The rear chamber of a servo motor holds its resolver and wiring and needs a lid that service staff can take off. Measure from the chamber's rear face, on the shaft axis. That face is 110.2 mm square with its corners turned to 134.2 mm. It has a 98 mm bore, 13 mm deep, and four M4 threads, 12 deep, at 97 x 65 mm. Loops of wire reach 3.5 mm out beyond the face, inside an 85 mm circle. Coolant splashes the motor, and the joint must keep IP64. The lid must not stay stuck after years of heat. The motor has 300 mm behind its mounting flange, and the face lies at 260 mm. We need 1,000 a year and have no permanent moulds.

The wires decide the depth: a hollow 5 mm deep clears them by 1.5 mm and leaves a 5 mm wall, so the lid is 10 mm thick and ends at 270 mm. I sand cast it in A356 without a core, since the hollow has 2° of draft and opens one way. Upright outer sides would drag on the sand over their 10 mm as the pattern is drawn. So they lean in by 1° from the seat to the outer face, which takes 0.17 mm off each side there.

A spigot of 97.9 mm, 7 mm long, is turned to enter the bore. Its groove holds a 2 mm O-ring, which seals on the bore whatever the screws do. Counterbores 4.5 mm deep sink the M4 heads, and an M4 x 16 then has 10.5 mm of thread.

An O-ring that has sat for years grips hard. Two notches in the seat, 2 mm high and 4 mm deep, on opposite sides, let a screwdriver lift the lid evenly without marking the seal's bore.

The model, in CadQuery:

```python
"""Cover."""

import math
import cadquery as cq

BODY, CORNERS = 112, 136  # across the sides, and across the rounded corners
DRAFT, CORE_DRAFT = 1, 2
CAST_FILLET = 3
LEAD_IN = 0.5
CLEARANCE = {3: 3.4, 4: 4.5, 5: 5.5}
REAR_REGISTER = 98
SPIGOT_L = 7
REAR_SLIP = 0.1
GLAND_DEPTH = 1.55
GLAND_W = 2.7
GLAND_FROM = 2
REAR_L = 52
COVER_T = 10
SPIGOT_BORE = 88
COVER_WALL, COVER_SCREWS, COVER_SINK = 5, (97, 65), (8, 4.5)
PRY_D, PRY_DEPTH, PRY_GAP = 20, 4, 2  # two notches for a screwdriver in the cover's seat, on opposite sides
COVER_TAP = (4, 12, 15)


def slope(angle):
    return math.tan(math.radians(angle))


def square(across, corners):
    """A square whose corners are turned off to a circle."""
    return cq.Sketch().rect(across, across).circle(corners / 2, mode="i")


def turned(*points):
    """A half section revolved about z, from (diameter, z)."""
    section = [(d / 2, z) for d, z in points]
    return cq.Workplane("XZ").polyline(section).close().revolve(360, (0, 0, 0), (0, 1, 0))


def spigot(register, slip, root, way):
    """The outline of a spigot with its O-ring groove, from its root to its tip; way is +1 or -1 along z."""
    d, groove = register - slip, register - 2 * GLAND_DEPTH
    steps = [(d, 0), (d, GLAND_FROM), (groove, GLAND_FROM), (groove, GLAND_FROM + GLAND_W), (d, GLAND_FROM + GLAND_W), (d, SPIGOT_L - LEAD_IN), (d - 2 * LEAD_IN, SPIGOT_L)]
    return [(across, root + way * along) for across, along in steps]


def cover_recess(end):
    lean, floor = 2 * slope(CORE_DRAFT), COVER_T - COVER_WALL
    recess = turned((0, end), (SPIGOT_BORE - lean * (end + SPIGOT_L), end), (SPIGOT_BORE - lean * (floor + SPIGOT_L), floor), (0, floor))
    return recess.faces(">Z").edges().fillet(CAST_FILLET)


# It continues the rear casting's outline.
taper = 2 * REAR_L * slope(DRAFT)
cover = cq.Workplane("XY").placeSketch(square(BODY - taper, CORNERS - taper)).extrude(COVER_T, taper=DRAFT)

pry_y = (BODY - taper) / 2 - PRY_DEPTH + PRY_D / 2
notches = cq.Workplane("XY").pushPoints([(0, pry_y), (0, -pry_y)]).circle(PRY_D / 2).extrude(PRY_GAP)

cover = (
    cover.cut(notches)
    .union(turned((0, 0), *spigot(REAR_REGISTER, REAR_SLIP, 0, -1), (0, -SPIGOT_L)))
    .cut(cover_recess(-SPIGOT_L))
    .faces(">Z")
    .workplane(origin=(0, 0, COVER_T))
    .rarray(*COVER_SCREWS, 2, 2)
    .cboreHole(CLEARANCE[COVER_TAP[0]], *COVER_SINK)
)

result = cover
```
